On top of a drone's fuselage is an opening through which the camera and autopilot are reached, and it needs a cover that comes off with a hex key. Measured from the opening's front edge and the centreline, the hole is 108 mm wide for 108 mm, then narrows to 60 mm at 150 mm, with 6 mm corner radii. A ledge 3 mm wide and 1.5 mm thick runs round it, its top 1.25 mm below the outer surface. Two lugs with M3 inserts stand 141 mm back and 16 mm either side. They rise as high as the ledge, and each insert lies at the floor of a round pocket 9.6 mm wide, about 4.5 mm below the surface. The cover must continue the curved surface round it. At 25 m/s suction lifts it with about 6 N. It sees sun and dry weather. Forty a year.

Suction is only 6 N, so the lid can be thin. What matters is a flush fit on a curved surface and quick removal. Nylon powder printing gives the curve, the hooks and the bosses in one piece with no tool; it is then painted.

The skin is 1.2 mm thick and stops 0.5 mm short of the opening all round. In front, two tongues 10 mm wide reach under the ledge. Their slot is 1.7 mm high for a 1.5 mm ledge, and they hook 2.5 mm of it. The front edge therefore needs no screws: the lid is tilted, slid forward and laid down.

At the back, two 9 mm bosses stand on the lugs and take countersunk M3 screws, whose heads lie just below the surface. The bosses carry the clamping force straight to the lugs, so the thin skin isn't bent by the screws.

The model, in build123d:

```python
"""Payload lid. Two tongues hook under the opening's ledge in front, and two screws hold it behind.
x = 0 is the centreline; y runs aft, with the opening's front edge at 586; z runs up, with the floors of the lugs' pockets at 93.
The fairings are the parts of the fuselage's top in which the opening lies."""

import functools
import math
from collections import namedtuple
from build123d import *

GLUE = 0.05  # bond line, and the lid's play over the ledge
BOND = 0.15  # the tongues' play under the ledge
M3_HOLE = 3.4
M3_SINK = 6.72
PLY = 3
THICK_PLY = 4
POD = [
    (58, 25, -25, 25, 0, 2, 2), (100, 35, -31, 36, 2, 2.1, 2.05), (160, 48, -36, 52, 8, 2.4, 2.2),
    (240, 63, -41, 72, 15, 2.8, 2.3), (320, 74, -44, 86, 22, 3.2, 2.4), (400, 79, -46, 95, 28, 3.6, 2.5),
    (480, 80, -48, 102, 33, 3.7, 2.5), (580, 78, -50, 104, 36, 3.5, 2.5), (680, 71, -47, 101, 39, 3.1, 2.4),
    (780, 61, -41, 95, 40, 2.8, 2.3), (900, 50, -27, 88, 41, 2.5, 2.2), (1050, 39, -8, 82, 43, 2.2, 2.1),
    (1200, 31, 10, 80, 47, 2, 2), (1390, 25, 30, 81, 56, 2, 2), (1504, 21, 41, 83, 62, 2, 2)]
POD_DRAFT = 0.03  # slope of back and belly away from the seam
NOSE_Y, BOOM_END = 58, 1504
HATCH_GAP = 0.5
SADDLE = (455, 752, 62)  # front, back and sill of the root fairings, which are printed apart from the shells
SWELL = [(-6, 12), (50, 12), (66, 11), (74, 6.5), (82, 2.6), (90, 0.6), (98, 0)]  # x, growth of the wing root into the pod
FAIRING_ROOT_WALL = 2  # carries the wing's pins
LID, LID_R, LID_T, LID_LEDGE = [(54, 586), (54, 694), (30, 736)], 6, 1.2, (3, 1.5)  # over camera and autopilot
LID_LUG, LID_TONGUE = (16, 727, 93), (9, 19)
REAR_BOSS = (9, 4)
DECK_Z = 58
Panel = namedtuple("Panel", "lead trail rake upper lower root end tip wall")
WING = Panel(
    lead=[(0, 0), (250, 7), (500, 17), (750, 33), (900, 52), (1050, 76), (1200, 106), (1350, 144), (1430, 174), (1475, 208), (1497, 245), (1504, 268)],
    trail=277, rake=0, upper=(0.145, 0.8, 1.5), lower=(0.038, 0.3, 3.2),  # slope, share of the chord from which it is flat, fullness of the nose
    root=98, end=1400, tip=1504, wall=0.7)
EDGE = 0.7  # half the trailing edge's thickness
WING_Y, WING_Z, DIHEDRAL = 468, 86.5, 4.4
SPAR_Y = 108
SOCKET = (8, 20, 1)
JOINER = (5.7, 17.7)
MAIN_FRAME_Y = WING_Y + SPAR_Y + PLY / 2 + GLUE + (SOCKET[0] - JOINER[0]) / 2 - THICK_PLY


def smooth(rows, t):
    """The values at t on smooth curves through the rows."""
    def slope(i, j):
        a, b, c = rows[max(i - 1, 0)], rows[i], rows[min(i + 1, len(rows) - 1)]
        if a is b or b is c:
            return (c[j] - a[j]) / (c[0] - a[0])
        h, g = b[0] - a[0], c[0] - b[0]
        return ((b[j] - a[j]) / h * g + (c[j] - b[j]) / g * h) / (h + g)

    k = min(max(sum(row[0] <= t for row in rows) - 1, 0), len(rows) - 2)
    a, b = rows[k], rows[k + 1]
    h = b[0] - a[0]
    u = (t - a[0]) / h
    return [(1 + 2 * u) * (1 - u) ** 2 * a[j] + u * (1 - u) ** 2 * h * slope(k, j)
            + u * u * (3 - 2 * u) * b[j] + u * u * (u - 1) * h * slope(k + 1, j) for j in range(1, len(a))]


def steps(a, b, count):
    return [a + (b - a) * k / count for k in range(count + 1)]


def curve(points, first=None, last=None):
    """A spline through the points at even parameters, with its end tangents if they are given."""
    tangents = None if first is None else [Vector(first), Vector(last)]
    return Edge.make_spline([Vector(p) for p in points], tangents, parameters=list(range(len(points))), scale=False)


def closed(*runs):
    """One outline from edges and single points, with straight lines across the gaps."""
    ends = [(run @ 0, run @ 1) if isinstance(run, Edge) else (Vector(run), Vector(run)) for run in runs]
    edges = []
    for run, (_, end), (start, _) in zip(runs, ends, ends[1:] + ends[:1]):
        edges += [run] * isinstance(run, Edge) + ([Edge.make_line(end, start)] if (end - start).length > 1e-6 else [])
    return Wire(edges)


def block(xs, ys, zs):
    return Solid.make_box(xs[1] - xs[0], ys[1] - ys[0], zs[1] - zs[0], Plane((xs[0], ys[0], zs[0])))


def peg(d, start, way):
    return Solid.make_cylinder(d / 2, Vector(way).length, Plane(start, z_dir=way))


def turned(profile):
    """A solid about z from points and edges in (radius, z)."""
    return Solid.revolve(Plane.XZ * Face(closed(*profile)), 360, Axis.Z)


def pod_point(y, turn, inset=0):
    """(x, z) on the port side of the fuselage at y; turn runs from 0 on the back to pi on the belly."""
    def on(y, turn):
        half, low, high, mid, above, below = smooth(POD, y)
        s, c = math.sin(turn), math.cos(turn)
        n, rise = (above, high - mid) if c > 0 else (below, mid - low)
        r = (abs(s) ** n + abs(c) ** n) ** (-1 / n)
        draft = POD_DRAFT * min(max((n - 2) / 0.4, 0), 1)
        return Vector(half * r * s, mid + (rise - draft * half * r * abs(s)) * r * c)

    along = (on(y, turn + 0.01) - on(y, turn - 0.01)).normalized()
    out = Vector(-along.Y, along.X)
    flare = (on(y + 0.5, turn) - on(y - 0.5, turn)).dot(out)
    return on(y, turn) - out * inset * math.hypot(1, flare)


def pod_side(ys, inset, hand=1):
    """Half the section that fits at each of the stations ys, as an edge in (x, z)."""
    def point(turn):
        middle = Vector(0, smooth(POD, ys[0])[3])
        p = min((pod_point(y, turn, inset) for y in ys), key=lambda q: (q - middle).length)
        return Vector(hand * p.X, p.Y)

    turns = steps(0, math.pi, 16)
    nudge = turns[1] / 4
    return curve([point(t) for t in turns], (point(nudge) - point(0)) * 4, (point(math.pi) - point(math.pi - nudge)) * 4)


def pod_section(ys, inset):
    return Wire([pod_side(ys, inset), pod_side(ys, inset, -1)])


POD_STATIONS = steps(NOSE_Y - 6, BOOM_END + 6, 48)


@functools.cache
def pod(inset=0):
    return Solid.make_loft([Plane.XZ.offset(-y) * pod_section([y], inset) for y in POD_STATIONS])


def chord_line(panel, x):
    lead = smooth(panel.lead, x)[0]
    return lead, panel.trail + panel.rake * x - lead


def skin_point(panel, x, u, side, inset=0):
    """(y, z) at the share u of the chord, on the upper (1) or lower (-1) side."""
    def on(x, root_u):
        lead, chord = chord_line(panel, x)
        slope, flat, power = panel.upper if side > 0 else panel.lower
        u = root_u ** 2
        return Vector(lead + u * chord, (slope * chord * (1 - u) + EDGE) * math.sqrt(1 - max(1 - u / flat, 0) ** power))

    t = math.sqrt(u)
    along = (on(x, t + 0.002) - on(x, t - 0.002)).normalized() if u else Vector(0, 1)
    out = Vector(-along.Y, along.X)
    flare = (on(x + 0.5, t) - on(x - 0.5, t)).dot(out)
    p = on(x, t) - out * inset * math.hypot(1, flare)
    return Vector(p.X, side * p.Y)


def skin_line(panel, x, side, inset=0, back=1):
    points = [skin_point(panel, x, back * t * t, side, inset) for t in steps(0, 1, 14)]
    return curve(points, (0, points[1].Y), (points[-1] * 3 - points[-2] * 4 + points[-3]) / 2)


def aerofoil(panel, x, inset=0, back=1):
    """The section at x in (y, z), as far aft as the share back of the chord."""
    upper, lower = skin_line(panel, x, 1, inset, back), skin_line(panel, x, -1, inset, back)
    return Wire([upper, Edge.make_line(upper @ 1, lower @ 1), lower])


def root_blend(inset=0):
    """The wing's root, swelling into the pod. With an inset it is the hollow, which follows the skin and stops at the root wall."""
    def section(x):
        swell = smooth(SWELL, x)[0]
        lead = chord_line(WING, WING.root)[0] - swell
        grown = WING._replace(lead=[(0, lead), (1, lead)], trail=WING.trail + swell / 3, lower=(WING.lower[0] * (1 + swell / 9), *WING.lower[1:]))
        return Plane.YZ.offset(x) * aerofoil(grown, x, inset, 0.9 if inset else 1)

    blend = Solid.make_loft([section(x) for x in steps(SWELL[0][0], WING.root, 13)])
    return WING_AT * (blend.split(Plane.YZ.offset(WING.root - FAIRING_ROOT_WALL), Keep.BOTTOM) if inset else blend)


WING_TILT = Rot(0, -DIHEDRAL, 0)
WING_AT = Pos(0, WING_Y, WING_Z) * WING_TILT  # port


def lid_plan(grow=0):
    """The payload lid's outline, drawn up through the top of the fairings."""
    with BuildSketch(Plane.XY.offset(LID_LUG[2] - 5)) as plan:
        add(Face(both_sides(LID)))
        fillet(plan.vertices(), LID_R)
        if grow:
            offset(amount=grow)
    return Solid.extrude(plan.sketch.face(), (0, 0, 40))


@functools.cache
def saddle():
    return (pod() & block((-3, 62), (MAIN_FRAME_Y, SADDLE[1]), (DECK_Z, 130))) + (root_blend() & block((-2, 61), (MAIN_FRAME_Y + 1, SADDLE[1]), (DECK_Z, 130)))


def under_top(depth):
    """What lies that far or more under the top of the port fairing."""
    return saddle().moved(Pos(0, 0, -depth))


def sunk_hole(d, depth, head, above=0.0):
    """A hole down from z = 0 with a countersink of 90 degrees."""
    mouth = [(head / 2, above)] if above else []
    return turned([(0, above), *mouth, (head / 2, 0), (d / 2, (d - head) / 2), (d / 2, -depth), (0, -depth)])


def both_sides(points):
    return closed(*points, *[(-x, y) for x, y in reversed(points)])


front, ledge = LID[0][1], LID_T + GLUE + LID_LEDGE[1]
boss = peg(REAR_BOSS[0], LID_LUG, (0, 0, 10))
tongue = block(LID_TONGUE, (front + HATCH_GAP, front + 12), (LID_LUG[2], 130)) - under_top(ledge + BOND + LID_LEDGE[1])
with BuildPart() as lid:
    add(saddle() & lid_plan(-HATCH_GAP))
    add(under_top(LID_T).cut(boss, tongue), mode=Mode.SUBTRACT)
    add((block((LID_TONGUE[0] - 1, LID_TONGUE[1] + 1), (front, front + LID_LEDGE[0] + HATCH_GAP), (LID_LUG[2], 130)) & under_top(LID_T)) - under_top(ledge + BOND),
        mode=Mode.SUBTRACT)
    with Locations(Pos(LID_LUG) * Pos(0, 0, REAR_BOSS[1])):
        add(sunk_hole(M3_HOLE, REAR_BOSS[1] + 1, M3_SINK, 2), mode=Mode.SUBTRACT)
    split(bisect_by=Plane.YZ)
    mirror(about=Plane.YZ)

result = lid.part
```
